Four identical members run up a pitched roof and carry a solar water heater: 8,000 a year, for a frame with a tight cost aim. Distances are up the slope from the lowest joint.

- Underneath, a plate is screwed on at 2070 mm and another at 0, 90, 180 or 270, ±5.
- On top, one rail is screwed on at 0 and must adjust by 8 mm either way; another sits at 1983.
- Tank clamps use M8 bolts on top at 2050 and at 2409 ±5.
- The plates' 5/16 UNC screws (7.94 mm), 37 long with the head, go in from inside the member; the rails' screws take nuts there. All bear on washers 30 mm across and 8 thick and need a half-inch spanner.
- The leftmost member must be reached from the left, the rightmost from the right.
- Wind lifts 2900 N at 0 while the lower plate is at 270. The tank presses up to 2050 N at 2409.
- At most 10 kg and 2.8 m; coastal air.

Screws and spanners have to get inside, which rules out a tube. An open U, 72 × 37 × 3 mm, leaves 66 mm between its flanges, enough for a 37 mm screw to stand above an 8 mm washer.

Both flanges carry the same pattern: slots at 0, 90, 180, 270 and 2409, and 10 mm holes at 1983, 2050 and 2070. Turned over, the same part opens to the other side. The 25 × 10 slots give a 5/16 screw 8.5 mm of travel either way.

The worst bending is 2900 × 270 N·mm on a net section of about 7000 mm³, or 110 MPa. The flange around the end joint works much harder, so the steel is S355.

The piece is 2465 mm long and weighs 7.8 kg. Nearly 20 km a year justifies roll-forming from pre-punched strip, with 3 mm inside bends. Galvanising last covers the punched edges, and costs less than making the part in aluminium.

The part in CadQuery (millimetres):

```python
"""Channel."""

import cadquery as cq

BATTEN_CENTRES = 2070
BATTEN_STEP, BATTEN_SETTINGS = 90, 4  # the plates sit on roof battens 2070, 1980, 1890 or 1800 apart
TANK_RAIL_Y = BATTEN_CENTRES - 87
Z_CLAMP_Y = BATTEN_CENTRES - 20  # hole for the clamp of a tank with Z feet
SLOT_L, SLOT_W = 25, 10  # for 5/16 UNC screws and the tank clamps' M8 bolts
CHANNEL_H, CHANNEL_W, CHANNEL_T, CHANNEL_R = 72, 37, 3, 3
GAUGE = 21  # back of the web to the line of holes
GUTTER_END, OVERHANG, TANK_SLOT_INSET = 30, 365, 26
RIDGE_Y = BATTEN_CENTRES + OVERHANG
CHANNEL_L = GUTTER_END + RIDGE_Y
CHANNEL_SLOT_Y = [i * BATTEN_STEP for i in range(BATTEN_SETTINGS)] + [RIDGE_Y - TANK_SLOT_INSET]
CHANNEL_HOLE_Y = [TANK_RAIL_Y, Z_CLAMP_Y, BATTEN_CENTRES]

back, tip, top, t = -GAUGE, CHANNEL_W - GAUGE, CHANNEL_H / 2, CHANNEL_T
inner, outer = CHANNEL_R, CHANNEL_R + t
channel = (
    cq.Workplane("XZ")
    .workplane(offset=GUTTER_END)
    .moveTo(tip, -top)
    .lineTo(tip, t - top)
    .lineTo(back + t + inner, t - top)
    .tangentArcPoint((-inner, inner))
    .lineTo(back + t, top - t - inner)
    .tangentArcPoint((inner, inner))
    .lineTo(tip, top - t)
    .lineTo(tip, top)
    .lineTo(back + outer, top)
    .tangentArcPoint((-outer, -outer))
    .lineTo(back, outer - top)
    .tangentArcPoint((outer, -outer))
    .close()
    .extrude(-CHANNEL_L)
)

# both flanges alike, so that a channel serves either way round
slots = (
    cq.Workplane("XY")
    .pushPoints([(0, y) for y in CHANNEL_SLOT_Y])
    .slot2D(SLOT_L, SLOT_W, 90)
    .extrude(top, both=True)
)
holes = (
    cq.Workplane("XY")
    .pushPoints([(0, y) for y in CHANNEL_HOLE_Y])
    .circle(SLOT_W / 2)
    .extrude(top, both=True)
)

result = channel.cut(slots).cut(holes)
```
